- Keeps a strain wave gear's wave generator from sliding along its shaft toward a ball bearing.
- Shaft: 8 mm diameter, turning at up to 5,600 rpm. The spacer turns with it.
- Taking the wave generator's end face as zero, the bearing's near face is at 2.5 mm.
- The wave generator's hub is 21 mm across at that face.
- The bearing is 8 x 19 x 6. Its inner ring is 11.5 mm across at the face, and its seal and outer ring must not be touched.
- About 0.1 mm of end play must remain.
- Light axial load only; greased, inside a closed drum.
- One per leg, five a year.

The gap is 2.5 mm and 0.1 mm of it must stay free, so the ring is 2.4 mm long. Its outside is 11 mm. That rests on the bearing's inner ring, 11.5 mm across, and stays clear of the seal. The 8.1 mm bore slides over the shaft with 0.1 mm of play, and the wall comes out at 1.45 mm.

I turn it from 303 stainless, which cuts cleanly, and part it off the bar, so both faces come square to the bore. Tumbling takes off the burrs, which would otherwise use up the end play or get into the grease. A printed or moulded ring could creep, and here length is the whole function.

The part in build123d (millimetres):

```python
"""Input spacer."""

from build123d import *

CUP_DEPTH = 21.3
WAVE_L = 12.2
END_FLOAT = 0.1
INPUT_BEARING = (8, 19, 6)
CUP_SEAT = -13.5
SPLINE_SEAT = CUP_SEAT + CUP_DEPTH
INPUT_SEAT = 22.5
STANDING = (Align.CENTER, Align.CENTER, Align.MIN)
SPACER = (INPUT_BEARING[0] + 0.1, 11, INPUT_SEAT - SPLINE_SEAT - WAVE_L - END_FLOAT)


def sleeve(bore, d, length):
    with BuildPart() as tube:
        Cylinder(d / 2, length, align=STANDING)
        Hole(bore / 2)
    return tube.part


result = sleeve(*SPACER)
```
